- Ties a driverless sweeper's frame together at the front. Datum: floor under the drive axle's middle; x left, y rearward, z up (mm).
- Frame sides (outer faces x ±235) and two battery cheeks (x ±96 to ±99) stand on it at z 120. Roller chamber's front wall: y −294.
- Roller arms pass at x ±238.5 to ±244.5 behind y −294; their stop screws land at (±257.5, −279), about 100 N each.
- Bumper: 10 mm pins at x ±70 and M12 switches at x ±26, all z 133, on a face at y −572.
- M12 floor sensor at (0, −546).
- Brush hubs, 58 across, rise into it at (±192, −497); 6 mm guide studs at (219, −460) and (−165, −460); brush-arm pivots stand at (±193, −377).
- Door screws M4 at (±284, −306, 140); shell screws M5 at (±266, −368).
- Castor head, 92 × 72, at y −388, and battery screws at x ±70, y −521 and −401, reached from below.
- Dusty, dry; 1,000 a year.

Nearly everything here is a hole or an edge at a given place, so I cut it from 5 mm S235 and bend up the few upright faces. Five millimetres also holds an M4 thread for the door screws.

One front tab, 168 mm wide and rising to z 145, carries both bumper pins and both switches on a single face. Two 26 mm tabs at the sides take the door screws. The holes in the tabs are drilled after bending, so bend error doesn't move them.

A 168 × 190 mm opening clears the castor's head and leaves the battery screws open from below. The brush hubs get 76 mm cuts, 9 mm clear all round, which run out through the front edge.

At the rear, two wings reach back to y −269 under the stop screws. Each starts at x 247, which leaves a 12 mm gap beside the frame for the 6 mm arm. A 100 N stop load, 15 mm out on a wing 27 mm wide, gives 13 MPa.

The part in CadQuery (millimetres):

```python
"""Floor plate."""

import math
import cadquery as cq

CHIN_Z = 120
DOOR_SCREWS = {1: [(-306, 140), (-157, 50)], -1: [(-306, 140), (-157, 160)]}
DOOR_SEAT_X = 284
NOSE_SEAT_Y = -572
CLIFF_Y = -546
BUMPER_PIN_X = 70
BUMPER_SWITCH_X = 26
BUMPER_PIN_Z = 133
BRUSH_X = 188
BRUSH_Y = -488
BRUSH_R = 187
BRUSH_TILT, BRUSH_LEAN = 3, 2  # forward and outward: bent by 6 mm, the bristles sweep from the front round to the wall
SIDE_ARM_Z = 116
SIDE_GUIDE = (27, 34)
PLATE = 5
SHEET = 3
FRAME_X = 230
FLANK_X = FRAME_X + PLATE
FLOOR_Z = CHIN_Z - PLATE
CHAMBER_Y = (-291, -43)
CASTER_Y = -388
DROP_LUG_AT = (-279, 140)
ARM_X = FLANK_X + 3.5
ARM_T = 6
SIDES = (1, -1)


def sin(a):
    return math.sin(math.radians(a))


def cos(a):
    return math.cos(math.radians(a))


def both(half):
    """A symmetric list of corners from those at x >= 0."""
    return [*half, *((-p[0], *p[1:]) for p in reversed(half) if p[0])]


def flange(plane, seat, inward, top):
    """Section of a sheet bent up from the floor, with its outer face at seat; the inside radius is one thickness."""
    root, bend, inner = (seat + inward * d for d in (20, 2 * PLATE, PLATE))
    return (
        plane.moveTo(root, FLOOR_Z)
        .lineTo(bend, FLOOR_Z)
        .tangentArcPoint((seat, FLOOR_Z + 2 * PLATE), relative=False)
        .lineTo(seat, top)
        .lineTo(inner, top)
        .lineTo(inner, CHIN_Z + PLATE)
        .tangentArcPoint((bend, CHIN_Z), relative=False)
        .lineTo(root, CHIN_Z)
        .close()
    )


def holes(plane, places, d, depth=PLATE):
    """Cylinders to cut, from a workplane."""
    return plane.pushPoints(places).circle(d / 2).extrude(depth)


SHELL_SEATS = [(s * 266, -368) for s in SIDES]
BUMPER_PIN_D = 10
ARM_FACE = ARM_X + ARM_T
BRUSH_SLANT = math.degrees(math.acos(cos(BRUSH_TILT) * cos(BRUSH_LEAN)))


def brush_place(side):
    """The middle of a brush's tip circle, whose outer front touches the floor."""
    middle = (side * BRUSH_X, BRUSH_Y, BRUSH_R * sin(BRUSH_SLANT) + 0.2)
    return cq.Location(middle, (0, 1, 0), side * BRUSH_LEAN) * cq.Location((0, 0, 0), (1, 0, 0), BRUSH_TILT)


def side_point(side, u, v, w):
    """A point given in a brush's axes, seen from above."""
    return (brush_place(side) * cq.Location((u, v, w))).toTuple()[0][:2]


edge, wing_x, wing_y, rear = DOOR_SEAT_X - 2 * PLATE, ARM_FACE + 2.5, DROP_LUG_AT[0] + 10, CHAMBER_Y[0] - SHEET
floor = cq.Workplane("XY", origin=(0, 0, FLOOR_Z))
nose = cq.Workplane("XZ", origin=(0, NOSE_SEAT_Y, 0))
middle = FLOOR_Z + PLATE / 2

corners = both([(135, NOSE_SEAT_Y + 2 * PLATE, 60), (200, -519), (200, -484), (244, -484, 6), (edge, -400, 100),
                (edge, wing_y, 4), (wing_x, wing_y, 4), (wing_x, rear, 3)])
plate = floor.polyline([c[:2] for c in corners]).close().extrude(PLATE)
for x, y, *r in corners:
    if r:
        plate = plate.edges("|Z").edges(cq.selectors.NearestToPointSelector((x, y, middle))).fillet(r[0])

window_y = (-532, CASTER_Y + 46)
window = (
    floor.center(0, sum(window_y) / 2)
    .rect(2 * 84, window_y[1] - window_y[0])
    .extrude(PLATE)
    .edges("|Z")
    .fillet(10)
)
plate = plate.cut(window)

plate = plate.union(flange(cq.Workplane("YZ"), NOSE_SEAT_Y, 1, BUMPER_PIN_Z + 12).extrude(84, both=True))
y, z = DOOR_SCREWS[1][0]
for s in SIDES:
    plate = plate.union(flange(cq.Workplane("XZ", origin=(0, y, 0)), s * DOOR_SEAT_X, -s, z + 10).extrude(13, both=True))
plate = plate.cut(cq.Workplane("YZ").center(y, z).circle(4 / 2).extrude(DOOR_SEAT_X, both=True))

plate = plate.cut(holes(floor, [side_point(s, 0, -3, SIDE_ARM_Z - 9) for s in SIDES], 76))
plate = plate.cut(holes(floor, [side_point(s, *SIDE_GUIDE, SIDE_ARM_Z + SHEET) for s in SIDES], 6))
plate = plate.cut(holes(nose, [(s * BUMPER_PIN_X, BUMPER_PIN_Z) for s in SIDES], BUMPER_PIN_D + 1, -PLATE))
plate = plate.cut(holes(nose, [(s * BUMPER_SWITCH_X, BUMPER_PIN_Z) for s in SIDES], 12, -PLATE))
plate = plate.cut(holes(floor, [(0, CLIFF_Y)], 12))
plate = plate.cut(holes(floor, SHELL_SEATS, 6.6))

result = plate
```
